A triac that controls a heater's coils loses about 6 W at 5.8 A. Its heat must leave through an opening in the hood, whose face slopes up at 16.4°. Positions count from the opening's centre, first to the right, then up the slope.

- The opening, 56 mm wide and 77 mm long, must be covered.
- Everything is fixed from below:
  - to the hood by M3 screws at ±33.5, ±38 mm;
  - the triac by an M3 screw at −6.7, −16 mm;
  - its circuit board by standoffs with 4 mm long M3 studs at ±20.1 mm, −31 and +28 mm;
  - an earth wire by an M4 screw at 20.1, 4 mm.
- It can be touched, so it must be earthed.
- It works in still workshop air, for an hour on end, without a fan.
- 500 a year, with no money for moulds.

Still air has to carry the heat away, so area matters most. Twelve fins standing 15 mm above the base and 88 mm long offer 12 × 2 × 15 × 88 mm = 0.032 m². At about 5 W/m²K, 6 W warms them by some 38 K, an estimate still to be tested. The fins run up the slope, so warm air can rise along them.

A constant section suits extrusion. The sink is sawn from a 6063 profile, then drilled, tapped for M3 and anodised black, which helps it radiate. But the anodised layer insulates, and with it on the thread and under the earth wire the sink is not surely earthed. So the M4 hole is tapped only after anodising, and the underside is ground bare round it, 10 mm across, before the wire is screwed on. Recutting a thread that was anodised would not surely bare it, since the layer also grows into the metal.

At 76 × 88 mm it overlaps the opening by 10 mm at the sides and 5.5 mm at the ends. The base is 4 mm thick: eight turns of M3 thread, and just the length of the standoffs' studs.

The inner fins are 1.3 mm thick at 6.7 mm pitch. This pitch puts every hole in a channel between two fins, so the drill goes through the base without cutting a fin. Even the M4 hole fits the 5.4 mm channel.

CAD program (CadQuery, mm):

```python
"""Heat sink."""

import cadquery as cq

SINK_W, SINK_L, SINK_H, SINK_BASE = 76, 88, 19, 4
FINS, FIN_PITCH, FIN_T, END_FIN_T = 10, 6.7, 1.3, 2
SINK_SCREWS = (10 * FIN_PITCH, 76)
SINK_EARTH_AT = (3 * FIN_PITCH, 4)
TRIAC_AT = (-FIN_PITCH, -16)  # its screw, from the middle of the sink
TRIGGER_HOLES, TRIGGER_S = (6 * FIN_PITCH, 59), -1.5
UP = (True, True, False)
SIDES = (-1, 1)


def grid(pitch, about=(0, 0)):
    """Four points on a rectangle."""
    return [(about[0] + i * pitch[0] / 2, about[1] + j * pitch[1] / 2) for i in SIDES for j in SIDES]


SINK_HOLES = [*grid(SINK_SCREWS), *grid(TRIGGER_HOLES, (0, TRIGGER_S)), TRIAC_AT]

sink = (
    cq.Workplane("XY")
    .box(SINK_W, SINK_L, SINK_BASE, centered=UP)
    .rarray(FIN_PITCH, 1, FINS, 1)
    .box(FIN_T, SINK_L, SINK_H, centered=UP)
    .rarray(SINK_W - END_FIN_T, 1, 2, 1)
    .box(END_FIN_T, SINK_L, SINK_H, centered=UP)
    .edges("|Y")
    .fillet(0.5)
)
sink = (
    sink.pushPoints(SINK_HOLES)
    .circle(3 / 2)
    .cutBlind(SINK_BASE)  # M3, through the base between the fins
    .pushPoints([SINK_EARTH_AT])
    .circle(4 / 2)
    .cutBlind(SINK_BASE)  # M4 for the earth wire, tapped after anodising; the underside is ground bare round it
)

result = sink
```
